This gear turns a drone's camera tray through 110° and is bolted to the tray's cheek; 100 a year are needed. Measured outward from the cheek, a supporting arm begins at 10 mm, with a 7.4 mm hole through which the inner ring of a 4 mm bearing, 5.6 mm across, can be reached at 11 mm; the gear must fill the space up to that ring. A 3.98 mm pivot runs through the middle. The cheek has M2.5 threads 9.5 mm to either side of it. The driving pinion has 23 teeth of module 1, is 6 mm wide from 2 to 8 mm out, and sits 39.5 mm from the pivot, behind and below it, 56.5° from the line of the threads when the tray is level. The peak torque at the tray is 0.39 N m, with no lubrication.

At 39.5 mm from a 23-tooth pinion, module 1 gives 56 teeth. Only a third of them are used, but a full wheel is simplest to hob, so it stays round. It is acetal, turned from rod, and runs dry.

The length is built in steps. A hub, 26 mm across and 2 mm thick, sits on the cheek and covers both screws. The toothed rim follows, 5 mm wide and within the pinion's width. A 12 mm boss stops at 9 mm, 1 mm short of the arm. From there a 5.5 mm nose passes through the arm's hole and meets the bearing's inner ring at 11 mm, so no separate spacer is needed on this side. The bearing's fixed part begins at 5.8 mm, and the gear has 0.06 mm of play to each side on the pivot: a nose of 5.8 mm could rub on that part by as much. At 5.5 mm it stands 0.15 mm inside, more than the play.

The bore is 4.1 mm, free on the pivot. Torque goes through the two screws, 0.39/0.019 = 21 N each. Six 9 mm windows lighten the web and leave more than 3 mm under the teeth.

CAD program (build123d, mm):

```python
"""Tilt gear. Its hub lies on the tray at z = 0, and its nose on the bearing's inner ring. With the tray level, x points to the pinion."""

import math
from build123d import *

M25_CLEAR = 2.8
TILT_BEARING = (4, 5.6, 9, 4)
ARM_T = 5
LEFT_ARM_X = -44
MODULE = 1
GEAR_TEETH = 56
BACKLASH = 0.08
MESH_ANGLE = 56.5
GEAR_W = 5
GEAR_HUB = (26, 2)
GEAR_BOSS_D = 12
GEAR_SCREW_R = 9.5
GEAR_WINDOW_D, GEAR_WINDOW_R, GEAR_WINDOWS = 9, 19, 6
TRAY_HALF = 34
UP = (Align.CENTER, Align.CENTER, Align.MIN)
SIDES = (-1, 1)


def polar(radius, angle):
    return radius * math.cos(math.radians(angle)), radius * math.sin(math.radians(angle))


def gear_outline(teeth):
    """Involute teeth, 20 degrees, with a tooth on +x."""
    pitch = MODULE * teeth / 2
    base, tip, root = pitch * math.cos(math.radians(20)), pitch + MODULE, pitch - 1.25 * MODULE
    involute = lambda r: math.tan(a := math.acos(min(base / r, 1))) - a
    half = lambda r: math.degrees((math.pi * MODULE / 2 - BACKLASH) / (2 * pitch) + involute(pitch) - involute(r))
    start = max(base, root)
    with BuildSketch(mode=Mode.PRIVATE) as outline:
        with BuildLine():
            for at in (k * 360 / teeth for k in range(teeth)):
                for s in SIDES:
                    ThreePointArc(*[polar(r, at + s * half(r)) for r in (start, (start + tip) / 2, tip)])
                    if root < start:
                        Line(polar(root, at + s * half(root)), polar(start, at + s * half(start)))
                Line(polar(tip, at - half(tip)), polar(tip, at + half(tip)))
                Line(polar(root, at + half(root)), polar(root, at + 360 / teeth - half(root)))
        make_face()
    return outline.sketch


GEAR_L = -LEFT_ARM_X + ARM_T - TILT_BEARING[3] - TRAY_HALF
GEAR_NOSE = 2
GEAR_SCREWS = [polar(GEAR_SCREW_R, a - MESH_ANGLE) for a in (0, 180)]
GEAR_WINDOW_AT = [polar(GEAR_WINDOW_R, k * 360 / GEAR_WINDOWS) for k in range(GEAR_WINDOWS)]
PIVOT_BORE, GEAR_NOSE_D = TILT_BEARING[0] + 0.1, TILT_BEARING[1] - 0.1  # the nose keeps off the bearing's fixed part

with BuildPart() as gear:
    with BuildSketch(Plane.XY.offset(GEAR_HUB[1])):
        add(gear_outline(GEAR_TEETH))
        with Locations(*GEAR_WINDOW_AT):
            Circle(GEAR_WINDOW_D / 2, mode=Mode.SUBTRACT)
    extrude(amount=GEAR_W)
    Cylinder(GEAR_HUB[0] / 2, GEAR_HUB[1], align=UP)
    Cylinder(GEAR_BOSS_D / 2, GEAR_L - GEAR_NOSE, align=UP)
    Cylinder(GEAR_NOSE_D / 2, GEAR_L, align=UP)
    Cylinder(PIVOT_BORE / 2, GEAR_L, align=UP, mode=Mode.SUBTRACT)
    with Locations(*GEAR_SCREWS):
        Cylinder(M25_CLEAR / 2, GEAR_L, align=UP, mode=Mode.SUBTRACT)

result = gear.part
```
